Each of the four arms of a spray drone is a smooth carbon tube, 42 mm in outside diameter, and needs a soft place for a wet or gloved hand when the arm is swung in or out. It begins 171 mm from the tube's inner end and may take up to 40 mm of length, since the clip that holds a folded rear arm grips the tube from 211 mm on. It must not creep along the tube under a hand's pull. Sun, spray mist and temperatures from 0 to 40 °C act on it all season; the yearly number is 2,400.

Soft, weatherproof and easy to grip means rubber, and EPDM stands sun and water well. I make it a plain ring with a 42 mm bore, the tube's own size. It slides on from the tube's end without much force and is bonded in place, since a ring without stretch would not hold by itself.

The wall is 4 mm, which brings the outside to 50 mm: thick enough to feel under a glove and still easy to close a hand round. A length of 36 mm marks the place to hold without covering more of the tube than needed, and ends 4 mm short of the clip on a folded rear arm.

Both ends are bevelled, 1 mm in height over 1.5 mm of length, so that a glove or a strap doesn't catch and peel the edge. The ring is the same from either end, so it can't be fitted the wrong way round, and its mould parts in the middle.

The model, in FreeCAD:

```python
"""Arm band. x runs outward along the tube's axis from the band's inner end, which lies 171 mm from the tube's inner end."""

import FreeCAD as App
import Part
from FreeCAD import Vector

TUBE_D = 42
BAND_L = 36
BAND_D = 50
TUBE_R = TUBE_D / 2


def section(points):
    """A half section (radius, place along the axis), to be revolved."""
    corners = [Vector(x, r, 0) for r, x in points]
    return Part.Face(Part.makePolygon(corners + [corners[0]]))


band = section([(TUBE_R, 0), (BAND_D / 2 - 1, 0), (BAND_D / 2, 1.5), (BAND_D / 2, BAND_L - 1.5), (BAND_D / 2 - 1, BAND_L), (TUBE_R, BAND_L)])

result = band.revolve(Vector(0, 0, 0), Vector(1, 0, 0), 360)
Part.show(result)
```
